- Piston rod of a grab's cylinder: 60 mm bore, 192 mm stroke. It pushes with 62 kN and pulls with 41 kN. When a shut tine is prised open, the oil held behind the piston loads the rod with up to 79 kN, at which a relief valve opens.
- Distances from the base pin, with the cylinder drawn in: the piston lies from 56 to 100 mm. It has a 22 mm bore, and a seat at 65 mm for an M20 × 1.5 lock nut, which is sunk in its back.
- The base has a recess for the nut and rod end, down to 36 mm.
- The joint between piston and rod is sealed by an 18 × 2.5 mm O-ring.
- The gland, its seal and its wiper are made for a 35 mm rod. They must slide on from the piston end.
- At the outer end, a cross tube 54 mm in diameter is welded on, with its axis at 420 mm. Pins are up to 612 mm apart.
- Grit and rain on the exposed part. 300 a year.

Bought C45 bar, already ground and hard-chromed to 35 mm f7, gives the sealing surface without any plating here. Only the ends are turned. As a plain bar over the full 612 mm it has a slenderness of 70, too stout for Euler's formula. With a yield point of 305 MPa, Johnson's formula has it buckle at about 240 kN, three times the 79 kN from a prised tine.

The piston sits on a 21.95 mm seat against a shoulder at 100 mm, which takes the push. The M20 × 1.5 thread takes the pull. Its relief groove, 17.6 mm in diameter, is the weakest section: 41 kN gives 169 MPa. The shoulder's root has a 0.5 mm radius, and an O-ring groove is cut in the seat. The rod ends at 38 mm, 2 mm clear of the recess.

A taper of 1.5 × 4 mm above the shoulder lets the gland's seals slide on uncut.

At the outer end the chrome is turned off and a bevel of 4 × 8 mm makes room for weld. The 27 mm face that remains is coped to sit on the cross tube. C45 hardens beside a weld, so the end is preheated.

The model, in FreeCAD:

```python
"""Rod. M20 x 1.5 for the piston nut; the far end is bevelled for its weld, and coped to bear on the eye."""

import FreeCAD as App
import Part
from FreeCAD import Vector

CYLINDER_IN = 420
PIN_PLAY = 0.05
LEAD_IN = 1
ROD_D = 35
BASE_SPIGOT = 56
THREAD_LEAD = 1.2
PISTON_L = 44
PISTON_BORE = 22
PISTON_FRONT = BASE_SPIGOT + PISTON_L
ROD_THREAD_D, ROD_TIP, ROD_RELIEF, ROD_RING_AT, ROD_COPE = 20, 38, (68, 72), 87, 3.5
ROD_LEAD, ROD_BEVEL = (1.5, 4), (4, 8)  # one lets the gland's seals on, the other takes the weld at the eye
ROD_RING_GROOVE = (18, 3.4)
EYE_D, EYE_L = 54, 92


def turned(profile):
    """A solid of revolution about z from its (radius, z) corners."""
    points = [Vector(r, 0, z) for r, z in profile]
    face = Part.Face(Part.makePolygon(points + points[:1]))
    return face.revolve(Vector(0, 0, 0), Vector(0, 0, 1), 360)


def groove(d, floor_d, low, width):
    return [(d / 2, low), (floor_d / 2, low), (floor_d / 2, low + width), (d / 2, low + width)]


ROD_END = CYLINDER_IN - EYE_D / 2 + ROD_COPE


def rod_outside():
    t, s, r = ROD_THREAD_D / 2, (PISTON_BORE - PIN_PLAY) / 2, ROD_D / 2
    return [(t - THREAD_LEAD, ROD_TIP), (t, ROD_TIP + THREAD_LEAD), *groove(2 * t, ROD_THREAD_D - 2 * THREAD_LEAD, ROD_RELIEF[0], ROD_RELIEF[1] - ROD_RELIEF[0]), (s, ROD_RELIEF[1] + 3),
            *groove(2 * s, ROD_RING_GROOVE[0], ROD_RING_AT, ROD_RING_GROOVE[1]), (s, PISTON_FRONT), (r - ROD_LEAD[0], PISTON_FRONT), (r, PISTON_FRONT + ROD_LEAD[1]),
            (r, ROD_END - ROD_BEVEL[1]), (r - ROD_BEVEL[0], ROD_END)]


rod = turned([(0, ROD_TIP), *rod_outside(), (0, ROD_END)])
shoulder = [e for e in rod.Edges if isinstance(e.Curve, Part.Circle) and abs(e.Curve.Center.z - PISTON_FRONT) < 1e-5]
rod = rod.makeFillet(LEAD_IN / 2, [min(shoulder, key=lambda e: e.Curve.Radius)])
rod = rod.cut(Part.makeCylinder(EYE_D / 2, EYE_L, Vector(0, -EYE_L / 2, CYLINDER_IN), Vector(0, 1, 0)))

result = rod
Part.show(result)
```
